In a punch tool whose length is set by a 2.54 mm pitch thread, this part gives the setting its steps, 0.12 mm or finer. Depths are from the head's underside. Above, it passes an 18.5 mm bore and an O-ring, stays below the struck face at 14 mm, and takes an M14 x 2 lifting handle. Below, the driver has a room 30.5 mm across and 4 mm deep, then a 24 mm bore down to 18.5 mm. Further down a holder that cannot turn has a 20.2 mm square cavity with 5.7 mm corners; its mouth moves between 19.5 and 28 mm, its floor is never above 61 mm. A 3.5 mm dog point in the holder, at radius 7.7, must be stopped at 57 mm depth. A latch tooth 1.9 mm wide reaches in to radius 13.5 and draws back to 15.5; its inward travel ends where the latch's eye, in the first 3 mm above the underside, rests on this part at radius 9.15. Hands apply 15 Nm; oil must pass through. 1,000 a year.

Steps of 0.12 mm from a 2.54 mm pitch need at least 22 notches. I cut 25, which gives 0.102 mm. They are 2.1 mm wide with round ends, for a stock cutter, in a wheel 30 mm across and 3.8 mm thick. The wheel is shut in between head and driver, so it also carries the tool when the handle lifts it.

The sleeve is turned from 42CrMo4, tapped and milled, with the notches hardened. Below the wheel a 23.8 mm hub runs in the driver. Then comes a 20 mm square tang, 42 mm long, so that 32.5 mm still stands in the holder at the longest setting.

A 4 mm slot in one flat of the tang takes the dog point, and its lower end stops the adjustment. Its floor leaves 1.5 mm of wall to the 12 mm bore, which runs right through for the oil and carries the M14 thread at the top. The stem's end is tapered to enter the O-ring.

The model, in build123d:

```python
"""Lock sleeve, upright; z = 0 is the top of the tang, 18.5 mm below the head's underside."""

from build123d import *

PLAY = 0.2
PITCH = {3: 0.5, 4: 0.7, 5: 0.8, 12: 1.75, 14: 2}  # ISO metric coarse
GUIDE_H = 84
PUNCH_H = 43.6
TIP_RECESS = 1.4
STRIPPER_PROUD = 3
HOLDER_H = 37
NECK_RELIEF_W = 6
REGRIND = 8
DOG_D = 3.5
LIMIT_Z, LIMIT_SLOT_W, LIMIT_FLOOR = HOLDER_H + NECK_RELIEF_W / 2, 4, 7.5  # the holder's dog point stands LIMIT_Z above the holder's foot and runs in the sleeve's slot
SUPPORT_T = 7.5
SUPPORT_WEB = 6.5
PLATE_T = 10
PLATE_GAP = 29.5
DRIVER_FLANGE_T = 5.5
DRIVER_H = DRIVER_FLANGE_T + SUPPORT_WEB + PLATE_GAP + PLATE_T
SEAL_LEAD, SEAL_LEAD_H = 0.3, 0.9  # lead-ins for the O-ring, in the gland and on the sleeve's stem
STEM_D, SLEEVE_H, LIFT_THREAD, LIFT_TAP, LIFT_MOUTH = 18.5, 32, 14, 18, 15  # M14 lifting handle
HUB_D, HUB_H, WHEEL_D, WHEEL_T = 24, 14.5, 30, 3.8
WHEEL_ROOM_H = WHEEL_T + PLAY
CLICKS, CLICK_W, CLICK_R = 25, 2.1, 13.8  # 0.1 mm (0.004 inch) a click
TANG_W, TANG_H, TANG_CORNER, TANG_LEAD = 20, 42, 5.6, 1.8  # the square tang stands out of the driver, and enters the holder before the thread does
GUIDE_Z = STRIPPER_PROUD
HOLDER_Z = TIP_RECESS + PUNCH_H
SUPPORT_Z = GUIDE_Z + GUIDE_H
SPRING_Z = SUPPORT_Z + SUPPORT_T
PLATE_Z = SPRING_Z + PLATE_GAP
HEAD_Z = PLATE_Z + PLATE_T
DRIVER_Z = HEAD_Z - DRIVER_H
SLEEVE_Z = HEAD_Z - WHEEL_ROOM_H - HUB_H
TRIM = DRIVER_Z - HOLDER_Z - HOLDER_H  # a new punch can be drawn in so far
LIMIT_LOW = HOLDER_Z + LIMIT_Z - REGRIND - SLEEVE_Z + (LIMIT_SLOT_W - DOG_D) / 2
LIMIT_HIGH = LIMIT_LOW + REGRIND + TRIM
UP = (Align.CENTER, Align.CENTER, Align.MIN)
CUT = Mode.SUBTRACT


def radial(angle, r, z):
    """A place at radius r whose z points away from the tool's axis."""
    return Rot(0, 0, angle) * Pos(r, 0, z) * Rot(0, 90, 0)


def disc(d, low, high, mode=Mode.ADD):
    with Locations((0, 0, low)):
        Cylinder(d / 2, high - low, align=UP, mode=mode)


def rims(part, *circles):
    """The circular edges of those (diameter, height)."""
    return [e for e in part.edges().filter_by(GeomType.CIRCLE) for d, z in circles
            if abs(2 * e.radius - d) < 1e-3 and abs(e.arc_center.Z - z) < 1e-3]


def slot(start, end, width, mode=Mode.ADD):
    """A round-ended slot along x, from centre to centre."""
    with Locations(((start + end) / 2, 0)):
        SlotCenterToCenter(abs(end - start), width, mode=mode)


with BuildPart() as sleeve:
    disc(HUB_D - PLAY, -TANG_H, HUB_H)
    chamfer(rims(sleeve, (HUB_D - PLAY, -TANG_H)), TANG_LEAD)
    with BuildSketch(Plane.XY.offset(HUB_H)):
        Circle(WHEEL_D / 2)
        with PolarLocations(CLICK_R + CLICK_W / 2, CLICKS):
            SlotCenterToCenter(CLICK_W, CLICK_W, mode=CUT)
    extrude(amount=WHEEL_T)
    disc(STEM_D - PLAY, HUB_H, SLEEVE_H - SEAL_LEAD_H)
    with Locations((0, 0, SLEEVE_H - SEAL_LEAD_H)):
        Cone((STEM_D - PLAY) / 2, (STEM_D - PLAY) / 2 - SEAL_LEAD, SEAL_LEAD_H, align=UP)
    Hole((LIFT_THREAD - PITCH[LIFT_THREAD]) / 2)
    with Locations((0, 0, SLEEVE_H)):
        CounterSinkHole(LIFT_THREAD / 2, LIFT_MOUTH / 2, LIFT_TAP, 90)
    with BuildSketch():
        Circle(HUB_D)
        RectangleRounded(TANG_W, TANG_W, TANG_CORNER, mode=CUT)
    extrude(amount=-TANG_H, mode=CUT)
    with BuildSketch(radial(180, LIMIT_FLOOR, 0)):
        slot(-LIMIT_LOW, -LIMIT_HIGH, LIMIT_SLOT_W)
    extrude(amount=TANG_W, mode=CUT)

result = sleeve.part
```
